Dust on a fibre face spoils an optical link, so a module's two ports are closed whenever no cord is fitted.

- Ports: square, 4.73 mm at the mouth narrowing to 4.65 mm, 12.3 mm deep, axes 6.25 mm apart. The floor is 0.5 mm lower for the first 1.9 mm, and a 4.4 mm wide latch slot runs along the top.
- In each port's centre a Ø2.92 mm sleeve points outward. Its tip is 9.4 mm behind the mouth. Its bore leads to the fibre and must not be touched.
- The part must go in easily, stay in during shipping and come out with two fingers.
- It may leave no crumbs or scratches.
- It closes both ports at once and is reused.
- One per module: 50,000 a year.

The part has to grip a metal port without a latch, so it is injection-moulded in a soft elastomer, TPE, with two posts on one finger grip.

Each post is 4.99 mm square at the root and tapers by 1° a side to 4.59 mm at the tip. It enters freely and tightens as it goes home, with about 0.2 mm of squeeze across the width 2 mm inside the mouth. The same taper releases it from the mould.

The posts are 11.5 mm long and would strike the sleeves if they were solid. A 3.1 mm bore, 6.2 mm deep, passes over the last 2.1 mm of each sleeve and leaves 4.1 mm of air before its tip, so nothing touches the fibre's bore. The latch slots stay open, so it is the bore's fit around the sleeve, with a gap under 0.1 mm, that holds dust back.

The grip is 12.3 × 5.4 mm and 3.3 mm thick. It is 0.5 mm wider than the posts at each side, and so stops against the module's face beside the ports.

The part in CadQuery (millimetres):

```python
"""Dust plug. Two hollow posts, a little tight in the ports at their roots, on a finger grip; z is the way into the ports."""

import cadquery as cq

PORT, PORT_Y = 4.69, 6.25 / 2
PLUG_L, PLUG_W, PLUG_H, POST_L, POST_BORE = 3.3, 12.3, 5.4, 11.5, 3.1


def outline(width, height, r):
    """A rectangle with corners of radius r."""
    return cq.Sketch().rect(width, height).vertices().fillet(r)


grip = cq.Workplane("YX").placeSketch(outline(PLUG_W, PLUG_H, 0.6)).extrude(PLUG_L, taper=1)

half = PORT / 2 + 0.15
bore = cq.Solid.makeCone(
    POST_BORE / 2,
    POST_BORE / 2 - 0.1,
    2 * POST_BORE,
    pnt=cq.Vector(0, PORT_Y, POST_L),
    dir=cq.Vector(0, 0, -1),
)
post = (
    cq.Workplane("XY", origin=(0, PORT_Y, 0))
    .placeSketch(outline(2 * half, 2 * half, 0.6))
    .extrude(POST_L, taper=1)
    .cut(cq.Workplane(obj=bore))
)

result = grip.union(post).union(post.mirror("XZ"))
```
